A microscope looks at a tiny tool from one side. Its tilting joint sits at the top of a post, a 30 x 30 mm slotted profile. Design the piece that holds this post above a flat arm. Five are made a year.

Datum: the tilt axis, with x toward the tool and z up.
- The arm's upper face is at z -168. Two M5 screws come up through it, at x -22 and 28, both 5 mm out from the post's side.
- The post leans 8° toward the tool, and its centre line passes through the tilt axis. Its side slot takes M6 slot nuts, 85 and 135 mm down the post from the axis.
- The microscope's nut and washers turn beside the post at the tilt axis, within 10 mm of it; leave them free.
- Load: a microscope of 1.6 kg, and a hand pushing sideways with 30 N at the axis.

A flat plate beside the post is enough: the lean comes from where its holes are, not from an angled seat. The two M6 holes lie at x -11.8, z -84.2 and x -18.8, z -133.7, on a line leaning 8°.

The hand is the worst load. At the foot it gives 30 N x 168 mm = 5 N m. The plate is 10 mm thick and 81 mm wide there, so the stress is 5,040/1,350 mm³ = 3.7 MPa. Prying over the plate's edge, 5 mm from the screws, puts about 500 N on each M5, which its preload covers. Their threads are 12 mm deep in the lower edge.

The plate is milled from 6061 aluminium and anodised. It ends at about z -17, below the microscope's nut, with its upper corners rounded to 14 mm. A small slot, 18 x 6 mm, lies above the holes.

The part in CadQuery (millimetres):

```python
"""Stand upright."""

import math

import cadquery as cq


def pm(half, middle=0):
    return (middle - half, middle + half)


PITCH = {2: 0.4, 2.5: 0.45, 3: 0.5, 4: 0.7, 5: 0.8, 6: 1, 8: 1.25, 12: 1.75}
TAP_DRILL = {2: 1.6, 2.5: 2.05, 3: 2.5, 4: 3.3, 5: 4.2, 6: 5, 8: 6.8, 12: 10.2}
CLEARANCE = {2: 2.4, 2.5: 2.9, 3: 3.4, 4: 4.5, 5: 5.5, 6: 6.6, 8: 9}
BASE_H = 60
MOUNT_H = 15
DECK_Z = MOUNT_H + BASE_H
PIVOT_Z = 255
POST_LEAN = 8
STAND_ARM_T = 12
UPRIGHT_T, UPRIGHT_FOOT, UPRIGHT_SCREW_X = 10, DECK_Z + STAND_ARM_T - PIVOT_Z, pm(25, 3)
UPRIGHT = ((-37, UPRIGHT_FOOT), (44, UPRIGHT_FOOT), (38, -15), (-45, -27))
UPRIGHT_SLOT = ((8, 26), (-55, -49))
SLOT_NUT_Z = (-85, -135)


def block(xs, ys, zs, r, about):
    """A box between limits, its edges along one axis rounded."""
    return (
        cq.Workplane("XY")
        .box(*(b - a for a, b in (xs, ys, zs)))
        .edges(about)
        .fillet(r)
        .translate(tuple(sum(limits) / 2 for limits in (xs, ys, zs)))
    )


def spot(z):
    """Where a point of a placed part lies: here, of the leaning post, from the tilt axis."""
    lean = math.radians(POST_LEAN)
    return (round(z * math.sin(lean), 3), round(z * math.cos(lean), 3))


def pegs(plane, origin, points, d, length):
    return cq.Workplane(plane, origin=origin).pushPoints(points).circle(d / 2).extrude(length)


back = (0, UPRIGHT_T, 0)
foot = (0, UPRIGHT_T / 2, UPRIGHT_FOOT)
screws = [(x, 0) for x in UPRIGHT_SCREW_X]

result = (
    cq.Workplane("XZ", origin=back)
    .polyline(UPRIGHT)
    .close()
    .extrude(UPRIGHT_T)
    .edges("|Y and (not <Z)")
    .fillet(14)
    .cut(block(UPRIGHT_SLOT[0], (0, UPRIGHT_T), UPRIGHT_SLOT[1], 2.9, "|Y"))
    .cut(pegs("XZ", back, [spot(z) for z in SLOT_NUT_Z], CLEARANCE[6], UPRIGHT_T))
    .cut(pegs("XY", foot, screws, 5, 12))
    .cut(pegs("XY", foot, screws, TAP_DRILL[5], 12 + 3 * PITCH[5]))
)
```
